Please design the blade for the drone's rotors that turn clockwise seen from above; two make a propeller. It hinges on an upright steel sleeve, 7.95 mm in diameter, 23 mm from the rotor's axis. Shim washers 16 mm across lie above and below, with 13 mm between them. A disc spring presses the upper one down with 90 N, and has 0.35 mm of travel left. A 5 mm post stands on the rotor's axis. The blade must swing at least 90 degrees each way for stowing.

Neighbouring rotors of the same size stand 665 mm apart, and at least 50 mm must stay between tips. A pair lifts 46 N at 4,000 rpm and 94 N at most. Speed is limited to 6,000 rpm, where the hub allows each blade a pull of 2 kN. It flies in spray. Blades in a pair must match in weight. 240 a year.

A twisted section that must repeat in weight points to injection moulding, and 240 a year over several years carries the mould. Glass-filled nylon gives the stiffness and is tough in spray.

The tip is 300 mm from the rotor's axis, which leaves 65 mm to the next rotor. Seen from above, the chord is widest, about 54 mm, from 78 to 100 mm out, and narrows to 9 mm at the tip. The pitch falls from 16 to 7.5 degrees, because the outer part moves faster. Both edges keep a 0.9 mm land that the melt can fill.

The pull of about 1.9 kN shapes the root. The eye is 27 mm across and 6 mm thick, with a boss 14 mm across and 13 mm long to fill the space between the washers. An 8 mm blend leads into a 25 x 6 mm neck, where the pull alone is 13 MPa. Lift bends the neck harder: 47 N a blade at most, about 170 mm further out, is 8 N m, or 53 MPa. The sum of 66 MPa stays below the 100 MPa or so that the wet nylon bears. No section is much thicker than 6 mm, which avoids voids. The bore is reamed to 8.1 mm after moulding.

The model, in FreeCAD:

```python
"""Clockwise blade. The origin lies on the sleeve's axis, midway between the washers; x points out along the blade, and z up.
Radii count from the rotor's axis, 23 mm further in."""

import math
import FreeCAD as App
import Part
from FreeCAD import Vector

PROP_R = 300
PROP_PIVOT = 23
EYE_D, EYE_FACE_D, EYE_T, EYE_PLAY = 27, 14, 13, 0.1
NECK_R, NECK_W, NECK_T, NECK_BLEND, EYE_BLEND = 36, 25, 6, 8, 1.2
BLADE_PIN_D = 8
BLADE_CAMBER, BLADE_EDGE = 0.03, 0.9  # both edges keep a land that the melt can fill
NECK_EDGE = {NECK_R: NECK_T, 48: 3.4}  # the neck is fuller than an aerofoil: it carries 1.9 kN
BLADE_ROWS = [  # radius, leading edge ahead and up, chord seen from above, pitch angle, thickness; the blade rises, so that its pull works against its lift
    (NECK_R, NECK_W / 2, 0, NECK_W, 0, NECK_T), (48, 13, 2.8, 31, 11, 5.6), (62, 15, 5, 45, 16, 4.3), (78, 17, 5.8, 54, 16, 4.1),
    (100, 17, 5.8, 54, 14.5, 3.9), (130, 16, 5.8, 49, 13, 3.6), (165, 14, 5.6, 43, 12, 3.2), (200, 12, 4.8, 37, 10.5, 2.8),
    (235, 9, 3.6, 30, 9.5, 2.3), (265, 6, 2, 24, 8.5, 1.9), (286, 2, 0.4, 18, 8, 1.6), (PROP_R, -4, -1.2, 9, 7.5, 1.3),
]
BLADE_SWELL = [(0, 0), (0.02, 1.25), (0.35, 1.5), (0.7, 0.6), (1, 0)]  # share of the chord, and of the thickness


def blade_line(radius, ahead, up, chord, pitch, thick, side):
    """Control points of a section's back (side 1), face (-1) or camber line (0), from the leading edge."""
    points, edge = [], NECK_EDGE.get(radius, BLADE_EDGE)
    for t, swell in BLADE_SWELL:
        camber = 5 * BLADE_CAMBER * chord * t * (1 - t) * min(pitch / 6, 1)
        half = (edge + swell * (thick - edge)) / 2
        points.append(Vector(radius - PROP_PIVOT, ahead - t * chord, up - t * chord * math.tan(math.radians(pitch)) + camber + side * half))
    return points


def bezier(points):
    curve = Part.BezierCurve()
    curve.setPoles(points)
    return curve.toShape()


def blade_section(*row):
    """A cambered section across x, with a narrow land at both edges."""
    back, face = blade_line(*row, 1), blade_line(*row, -1)
    return Part.Wire([bezier(back), Part.makeLine(back[-1], face[-1]), bezier(face[::-1]), Part.makeLine(face[0], back[0])])


def make_root():
    """The eye's disc and the neck, which ends just inside the disc's far side."""
    r, w, end, z = EYE_D / 2, NECK_W / 2, NECK_R - PROP_PIVOT, -NECK_T / 2
    corner_x = math.sqrt(r**2 - w**2)
    end_y = math.sqrt(r**2 - end**2)
    a, b = Vector(corner_x, w, z), Vector(corner_x, -w, z)
    c, d = Vector(end, -w, z), Vector(end, -end_y, z)
    e, f = Vector(end, end_y, z), Vector(end, w, z)
    outline = Part.Wire([
        Part.Arc(a, Vector(-r, 0, z), b).toShape(),
        Part.makeLine(b, c),
        Part.makeLine(c, d),
        Part.Arc(d, Vector(r, 0, z), e).toShape(),
        Part.makeLine(e, f),
        Part.makeLine(f, a),
    ])
    root = Part.Face(outline).extrude(Vector(0, 0, NECK_T))
    corners = [edge for edge in root.Edges if abs(edge.CenterOfMass.z) < 1e-6 and 0 < edge.CenterOfMass.x < w]
    return root.makeFillet(NECK_BLEND, corners)


def make_blade_ccw(bore=BLADE_PIN_D + EYE_PLAY):
    blade = make_root()
    blade = blade.fuse(Part.makeCylinder(EYE_FACE_D / 2, EYE_T, Vector(0, 0, -EYE_T / 2))).removeSplitter()
    eye_edges = [
        e for e in blade.Edges
        if isinstance(e.Curve, Part.Circle)
        and abs(e.Curve.Radius - EYE_FACE_D / 2) < 1e-6
        and abs(abs(e.CenterOfMass.z) - NECK_T / 2) < 1e-6
    ]
    blade = blade.makeFillet(EYE_BLEND, eye_edges)
    loft = Part.makeLoft([blade_section(*row) for row in BLADE_ROWS], True, False, False, 8)
    blade = blade.fuse(loft).removeSplitter()
    return blade.cut(Part.makeCylinder(bore / 2, 2 * EYE_T, Vector(0, 0, -EYE_T)))


bore = BLADE_PIN_D + EYE_PLAY

result = make_blade_ccw(bore).mirror(Vector(0, 0, 0), Vector(0, 1, 0))
Part.show(result)
```
